A small ride-on cart has a free-turning rear wheel on each side. Its axle is held at both ends; this part holds the inner end and the drum brake.

Datum: the axle's centre, and the outer face of the chassis rail.
- The rail is a 30 mm square tube running fore and aft, its top 45 mm and its underside 75 mm below the axle.
- The axle is 16.95 mm thick and ends in an M12 thread. Its nut, on the inboard side, clamps the brake's back against this part.
- The axle's outer end sits in a bush that begins 98 mm outboard. Both seats must line up after welding.
- An M8 bolt, 40 mm behind the axle, anchors the brake.
- The brake's cam arm turns in this part's plane, 40 mm ahead of the axle; its boss has a 9 mm radius.
- Loads: 0.7 kN vertical, 0.5 kN sideways, 70 N m braking.
- Dust and ammonia; 100 a year.

The axle sits 45 mm above the rail, so the sideways load decides the thickness. 500 N x 45 mm = 22.5 N m bends the plate at the rail's top, where it is about 101 mm wide. At 6 mm thick that gives some 37 MPa, low for S235 beside a weld. Braking puts 70 / 0.04 = 1,750 N on the anchor bolt, or 36 MPa of bearing pressure in its hole.

A flat laser-cut blank is enough. Its foot is 110 mm long for the weld and stops 4 mm above the rail's underside, which leaves a ledge for the fillet. The front edge slopes back as it rises and so clears the cam's boss by about 5.5 mm.

The anchor hole is 9 mm. The axle's hole, 17.2 mm, guides the reamer for the outer bush after welding, so weld distortion can't put the two seats out of line.

The part in CadQuery (millimetres):

```python
"""Axle plate."""

import cadquery as cq

FRAME = 30
CLEAR = {3: 3.4, 4: 4.5, 5: 5.5, 6: 6.6, 8: 9, 10: 11}  # clearance holes
SILL_Z = 130
WHEEL_R = 175
WHEEL_BEARING = (17, 40, 12)  # 6203
AXLE_PLATE = 6
BRAKE_ANCHOR = -40
AXLE_HOLE = WHEEL_BEARING[0] + 0.2

low = SILL_Z - FRAME + 4 - WHEEL_R
corners = [(-65, low), (45, low), (18, 24), (-60, 24)]

result = (
    cq.Workplane("XY")
    .polyline(corners)
    .close()
    .extrude(AXLE_PLATE)
    .edges("|Z and <Y")
    .fillet(3)
    .edges("|Z and >Y")
    .fillet(15)
    .faces(">Z")
    .workplane(origin=(0, 0, 0))
    .hole(AXLE_HOLE)
    .faces(">Z")
    .workplane(origin=(BRAKE_ANCHOR, 0, 0))
    .hole(CLEAR[8])
)
```
